I need the rear mount for a small air cylinder that shifts a carriage on a rail. It sits on a flat aluminium plate, and the cylinder's pin axis runs parallel to the plate, 22 mm above it. Take the point on the plate under the pin as datum. The plate has M3 threads 7.5 mm to each side along the cylinder, and 3 mm dowels standing 3 mm proud, 3.5 mm to each side along the pin.

The cylinder's tail is 11.9 mm wide between flats, 14 mm across its round, and ends 6.5 mm past the pin. The pin is 3.96 mm, with 18.1 mm between head and clip. The rod end is rigidly fixed to the carriage, so the mount must hold the cylinder lengthwise only: allow about 0.5 mm each way along the pin and 0.5 mm each way towards and off the plate. The cylinder pushes with 111 N and pulls with 91 N. Indoors, 20 a year.

The mount must be stiff along the cylinder and free in the other two directions, so I make a clevis with slotted ears. The gap is 13 mm, which gives the 11.9 mm tail 0.55 mm of float each side. The slots are 4.05 mm wide, close on the pin, and 1 mm longer than wide towards the plate, for 0.5 mm each way.

The pin's 18.1 mm grip sets the width at 18 mm and leaves 2.5 mm per ear. That is enough: 55 N on 2.5 x 4 mm is 5.5 MPa. The ears taper from a 24 mm foot to a 4.5 mm radius round the pin. The foot is 3.5 mm thick, so the dowels end inside it, and both M3 heads sit between the ears where a straight driver reaches them. It is milled from 6061-T6 and anodised: outline, slots, then the fork.

The part in CadQuery (millimetres):

```python
"""Anchor. A clevis: foot on y = 0, pin along z."""

import math
import cadquery as cq

CLEAR = {2.5: 2.9, 3: 3.4, 4: 4.5}
DOWEL_SLIP = 3.02
CYL_STAND = 22
ANCHOR_L, ANCHOR_W, ANCHOR_BASE, ANCHOR_GAP, ANCHOR_TIP = 24, 18, 3.5, 13, 4.5
ANCHOR_SCREW_X = 7.5
ANCHOR_DOWEL_Z, PIN_SLOT_W, PIN_FLOAT = 3.5, 4.05, 0.5

EAR_RISE = CYL_STAND - ANCHOR_BASE
EAR_LEAN = math.atan2(ANCHOR_L / 2, EAR_RISE) - math.asin(ANCHOR_TIP / math.hypot(ANCHOR_L / 2, EAR_RISE))
ANCHOR_OUTLINE = [(-ANCHOR_L / 2, 0), (ANCHOR_L / 2, 0), (ANCHOR_L / 2, ANCHOR_BASE),
                  (0, CYL_STAND + ANCHOR_TIP / math.sin(EAR_LEAN)), (-ANCHOR_L / 2, ANCHOR_BASE)]

gap = (
    cq.Workplane("XY", origin=(0, ANCHOR_BASE, 0))
    .box(ANCHOR_L, 2 * CYL_STAND, ANCHOR_GAP, centered=(True, False, True))
)
pin_slot = (
    cq.Workplane("XY", origin=(0, CYL_STAND, -ANCHOR_W / 2))
    .slot2D(2 * PIN_FLOAT + PIN_SLOT_W, PIN_SLOT_W, 90)
    .extrude(ANCHOR_W)
)

anchor = (
    cq.Workplane("XY", origin=(0, 0, -ANCHOR_W / 2))
    .polyline(ANCHOR_OUTLINE)
    .close()
    .extrude(ANCHOR_W)
    .edges(">Y")
    .fillet(ANCHOR_TIP)
    .cut(gap)
    .cut(pin_slot)
    # On the foot's top face: local x runs along z, local y along x
    .copyWorkplane(cq.Workplane("ZX", origin=(0, ANCHOR_BASE, 0)))
    .pushPoints([(0, s * ANCHOR_SCREW_X) for s in (-1, 1)])
    .hole(CLEAR[3], ANCHOR_BASE)
    .pushPoints([(s * ANCHOR_DOWEL_Z, 0) for s in (-1, 1)])
    .hole(DOWEL_SLIP, ANCHOR_BASE)
)

result = anchor
```
